This pivot joins a robot's wrist to one prong of its fork, and a fast shaft runs through it to a bevel gear inside the wrist. Distances are outward from the wrist's middle plane. The wrist has a Ø26 bore and a flat face at 41 mm with six M3 threads on Ø36. A 50 × 65 × 7 mm bearing in the prong carries the pivot; its outer end is shimmed at 49.8 mm. The shaft runs in two 8 × 16 × 5 mm bearings starting at 22 and 51 mm, and has a Ø10 collar from 56 mm for a 10 × 17 × 3 mm seal. A belt pulley begins at 62.5 mm. The prong's bearing takes 700 N; the shaft turns at 5,200 rpm, and wrist grease must not reach the belt. Quantity: 1,500 a year.

Everything here is round and must share one axis, so the part is turned in C45 from both ends and its bearing seats are ground. A spigot of 25.97 mm centres it in the wrist. A flange of Ø54, 1.8 mm thick, lies on the wrist's face and gives the prong's bearing its shoulder at 42.8 mm. The seat beyond it is 50.01 mm, a light press, as this ring turns with the wrist.

The six screws pass lengthwise through that thick journal, with their heads on its end face, inside the bearing's diameter. The flange goes on liquid sealant, or grease could creep past the spigot and out along the screws to the belt.

Of the two small bearings only the inner one is pressed in. The outer one slips into a 16.03 mm seat and is bonded, and the seat is 0.5 mm deeper than the ring needs. So the clamped shaft alone sets its place and the pair can't jam. A nose of Ø24 holds the seal and ends at 59.5 mm, 3 mm short of the pulley.

The model, in build123d:

```python
"""Far trunnion."""

from math import acos, cos, dist, radians, sin, tan
from typing import NamedTuple
from build123d import *

class Side(NamedTuple):
    """A plane square to an axis, seen from outside. Places on it are the two other coordinates, in the order x, y, z."""
    axis: int
    sign: int
    level: float

    @property
    def normal(self):
        return Vector(*(self.sign * (k == self.axis) for k in range(3)))

    @property
    def plane(self):
        return (Plane.YZ.offset(self.level), Plane.XZ.offset(-self.level), Plane.XY.offset(self.level))[self.axis]

    def lifted(self, height):
        return self._replace(level=self.level + self.sign * height)

    def point(self, u=0, v=0):
        return Vector(*(u, v)[:self.axis], self.level, *(u, v)[self.axis:])

    def at(self, u=0, v=0):
        return Plane(self.point(u, v), x_dir=(0, 0, 1) if self.axis == 0 else (1, 0, 0), z_dir=self.normal).location


def top(z): return Side(2, 1, z)


class Cut(NamedTuple):
    """A machined feature. A milled one has its floor on the side; a hole has its mouth there."""
    kind: str
    name: str
    side: Side
    spots: tuple = ((0, 0),)
    d: float = 0
    depth: float = 0
    outline: tuple = ()
    pitch: float = 0


CLEAR = {3: 3.4, 4: 4.5, 5: 5.5, 6: 6.6, 8: 9, 10: 11}  # ISO 273 clearance holes


def drilled(name, side, spots, d, depth): return Cut("drill", name, side, spots, d, depth)


def polar(radius, angle, centre=(0, 0)):
    return centre[0] + radius * cos(radians(angle)), centre[1] + radius * sin(radians(angle))


def ring_of(count, circle, start=0, centre=(0, 0)):
    return [polar(circle / 2, start + 360 * k / count, centre) for k in range(count)]


def rounded(*corners):
    """An outline through corners (u, v) or (u, v, radius): for each a point, or the three points of its arc."""
    out = []
    for before, here, after in zip(corners[-1:] + corners[:-1], corners, corners[1:] + corners[:1]):
        p = Vector(here[:2])
        a, b = (Vector(before[:2]) - p).normalized(), (Vector(after[:2]) - p).normalized()
        half, r = acos(max(-1, a.dot(b))) / 2, sum(here[2:])
        arc = (p + a * (r / tan(half)), p + (a + b).normalized() * (r / sin(half) - r), p + b * (r / tan(half))) if r else (p,)
        out.append(tuple((q.X, q.Y) for q in arc))
    return tuple(out)


def box(u0, u1, v0, v1, r=0): return rounded((u0, v0, r), (u1, v0, r), (u1, v1, r), (u0, v1, r))


class Turned(NamedTuple):
    """A turned piece along z: where it starts, then its steps outside and inside as (diameter, z at which the step ends)."""
    start: float
    outside: tuple
    inside: tuple = ()
    edge: float = 0.3
    bevel: tuple = ()  # across and along, in place of the last outer chamfer

    @property
    def end(self):
        return self.outside[-1][1]

    def contour(self, inner=False):
        """The corners (radius, z) from start to end, with every outer edge chamfered."""
        steps, way, points, z = self.inside if inner else self.outside, -1 if inner else 1, [], self.start
        for k, (d, end) in enumerate(steps):
            r, broken = d / 2, d / 2 - way * self.edge
            rises = k == 0 or way * (d - steps[k - 1][0]) > 2 * self.edge
            falls = k == len(steps) - 1 or way * (d - steps[k + 1][0]) > 2 * self.edge
            points += [(broken, z), (r, z + self.edge)] if rises else [(r, z)]
            points += [(r, end - self.edge), (broken, end)] if falls else [(r, end)]
            z = end
        if self.bevel and not inner:
            points[-2:] = [(r, z - self.bevel[1]), (r - self.bevel[0], z)]
        return points


WORLD = Location()
DRAFT = 1.1
PILOT_PLAY = 0.03
GRIP = 0.01
SHIM = 0.2
BOND = 0.03  # play of a seat that takes retaining compound
END_ROOM = 0.5  # between a bonded outer ring and its shoulder, so that the clamped shaft alone places the ring
COLLAR_D = 10
MITRE_END = 22
BEARINGS = {"688": (8, 16, 5), "6805": (25, 37, 7), "6810": (50, 65, 7), "6812": (60, 78, 10), "J6": (40, 65, 10)}
BALL_D, BALL_W, BALL_SHOULDER = *BEARINGS["688"][1:], 13.5
WRIST_HALF = 41
FAR_SPIGOT = 26
FAR_TRUNNION_SCREWS = ring_of(6, 36)
CROSS_SEAL = (COLLAR_D, 17, 3)
CROSS_BALLS = (MITRE_END, 51)
CROSS_SEAL_Y = CROSS_BALLS[1] + BALL_W + 0.5
FAR_TRUNNION = Turned(MITRE_END, ((FAR_SPIGOT - PILOT_PLAY, WRIST_HALF), (54, 43 - SHIM), (50 + GRIP, 51), (24, CROSS_SEAL_Y + CROSS_SEAL[2])),
                      ((BALL_D - GRIP, MITRE_END + BALL_W), (BALL_SHOULDER, CROSS_BALLS[1] - END_ROOM), (BALL_D + BOND, CROSS_SEAL_Y), (CROSS_SEAL[1], CROSS_SEAL_Y + CROSS_SEAL[2])))


def sketch(outline, plane=Plane.XY):
    edges = []
    for corner, following in zip(outline, outline[1:] + outline[:1]):
        if len(corner) == 3:
            edges.append(Edge.make_three_point_arc(*corner))
        if dist(corner[-1], following[0]) > 1e-6:
            edges.append(Edge.make_line(corner[-1], following[0]))
    if len(edges) == 2:
        edges = [Edge.make_circle(edges[0].radius, Plane(edges[0].arc_center, x_dir=polar(1, 10), z_dir=(0, 0, 1)))]
    return plane * Face(Wire(edges))


def pad(side, outline, height, edge=0, draft=DRAFT):
    """An outline raised from a side, with draft, and rounded at its top."""
    face = sketch(outline, side.plane)
    with BuildPart() as raised:
        extrude(face if face.normal_at().dot(side.normal) > 0 else -face, amount=height, taper=draft)
        if edge:
            fillet(raised.faces().sort_by(Axis((0, 0, 0), side.normal))[-1].edges(), edge)
    return raised.part


def prism(side, outline, height, edge=0):
    return pad(side, outline, height, edge, draft=0)


def spun(profile, place=WORLD):
    """A profile in radius and z, revolved about z."""
    with BuildPart() as body:
        revolve(sketch(profile, Plane.XZ), axis=Axis.Z)
    return place * body.part


def tube(outer, inner, z0, z1):
    return spun(box(inner / 2, outer / 2, z0, z1))


def rods(side, spots, d, height):
    return [side.at(*spot) * Solid.make_cylinder(d / 2, height) for spot in spots]


def turned(piece):
    bore = piece.contour(inner=True) or [(0, piece.start), (0, piece.end)]
    return spun(rounded(*piece.contour(), *bore[::-1]))


def drill_size(cut):
    """Diameter and depth of the drill that goes first."""
    if cut.kind == "tap":
        return round(cut.d - cut.pitch + 0.01, 1), cut.depth + 2 * cut.pitch
    return (round(cut.d - (0.5 if cut.d > 13 else 0.2), 1), cut.depth + 1) if cut.kind == "ream" else (cut.d, cut.depth)


def cutter(cut, reach=400):
    """The solids that a machined feature takes away."""
    if cut.kind in ("face", "pocket", "shoulder"):
        return [prism(cut.side, cut.outline or box(-900, 900, -900, 900), reach)]
    if cut.kind == "undercut":
        return [prism(cut.side.lifted(-cut.depth), cut.outline, cut.depth)]
    if cut.kind in ("recess", "bore", "hone", "line_bore"):
        return rods(cut.side, cut.spots, cut.d, cut.depth or reach)
    r = cut.d / 2
    if cut.kind == "spigot":
        shape = tube(reach, cut.d, 0, reach)
    elif cut.kind == "chamfer":
        shape = spun(rounded((0, 0), (r + cut.depth, 0), (r - cut.depth, -2 * cut.depth), (0, -2 * cut.depth)))
    else:
        d, depth = drill_size(cut)
        pilot = [(d / 2, -cut.depth), (d / 2, -depth)] if cut.kind != "drill" else []
        shape = spun(rounded((0, 3), (r, 3), (r, -cut.depth), *pilot, (0, -depth - d / 2 * tan(radians(20)))))
    return [cut.side.at(*spot) * shape for spot in cut.spots]


def machine(cuts, place=WORLD):
    """Cuts the features out of the part that is being built."""
    for kinds in (("face",), ("pocket", "shoulder", "undercut", "spigot"), ("recess", "bore", "hone", "line_bore", "chamfer"), ("drill", "ream", "tap")):
        if solids := [place * solid for cut in cuts if cut.kind in kinds for solid in cutter(cut)]:
            add(solids, mode=Mode.SUBTRACT)


FAR_TRUNNION_CUTS = [drilled("screw holes", top(51), FAR_TRUNNION_SCREWS, CLEAR[3], 10.5)]


def point(place, *local):
    return [round(v, 3) for v in (place * Pos(*local or (0, 0, 0))).position]


def way(place, *local):
    return [round(v, 6) for v in (place * Pos(*local or (0, 0, 1))).position - place.position]


def end(copy, by, place, **more):
    """Not used for this part: describes a cable's end, whose wires leave along the z axis of a place."""
    return {"on": copy, "by": by, "at": point(place), "out": way(place), "row": way(place, 1, 0, 0), **more}


blank = turned(FAR_TRUNNION)
cuts = FAR_TRUNNION_CUTS

with BuildPart() as piece:
    add(blank)
    machine(cuts)

result = piece.part
```
